Background: a robot's wet mopping roller is a wearing part. When it is replaced, its bearing should be kept. This part joins the two at the end that isn't driven.

Distances are from the roller's end face, outward.
- Roller: a socket 8 mm deep, 8.1 mm round with two flats 6.1 mm apart.
- Bearing: a 608 (8 × 22 × 7), whose inner side lies at 2.4 mm. Its inner ring measures 12.5 mm outside.
- The part must turn with the roller and not slip in the socket, and pull out by hand.
- Load: about 11 N across the axis from weight and drag, at 200 rpm.
- Constantly wet with dirty water and cleaning agent.
- Volume: 2,000 a year, one in each robot.

Water decides the material: stainless steel 303, which also turns well. The part is a small shaft, 17.4 mm long, made from bar in two set-ups.

The inner end is 8 mm long, with two milled flats 6 mm apart. They have 0.1 mm of play in the socket, so the roller takes the stub round, but slides off when it is changed.

A collar of 11 mm stands against the roller's end. It is 2.4 mm long, which puts the bearing at its place, and smaller than the bearing's inner ring, so it doesn't rub on the seal. The outer end, 7.97 mm thick and 7 mm long, carries the bearing, which is bonded on and stays with the stub.

Strength is no question: 11 N at the bearing's middle, 5.9 mm out, bends the flattened section with less than 2 MPa. Both ends have chamfers of 0.5 mm for easy entry.

The part in FreeCAD (millimetres):

```python
"""Idle stub."""

import FreeCAD as App
import Part
from FreeCAD import Vector

ROLLER_HALF = 140
STUB_D = 8
STUB_FLATS = 6
ROLLER_BEARING_X = 142.4


def two_flats(shape, across, z0, z1):
    right = Part.makeBox(10 - across / 2, 20, z1 - z0, Vector(across / 2, -10, z0))
    left = Part.makeBox(10 - across / 2, 20, z1 - z0, Vector(-10, -10, z0))
    return shape.cut(right).cut(left).removeSplitter()


COLLAR = ROLLER_BEARING_X - ROLLER_HALF
STUB = (COLLAR, COLLAR + 7)  # the length of the collar, and the outer end


def stub_body():
    """z = 0 is the roller's end face; a 608 bearing is bonded on against the collar."""
    r, (collar, end) = (STUB_D - 0.03) / 2, STUB
    inner_tip = Part.makeCone(r - 0.5, r, 0.5, Vector(0, 0, -8))
    shaft = Part.makeCylinder(r, end - 0.5 + 7.5, Vector(0, 0, -7.5))
    outer_tip = Part.makeCone(r, r - 0.5, 0.5, Vector(0, 0, end - 0.5))
    ring = Part.makeCylinder(5.5, collar)
    return shaft.multiFuse([inner_tip, outer_tip, ring]).removeSplitter()


result = two_flats(stub_body(), STUB_FLATS, -8, 0)
Part.show(result)
```
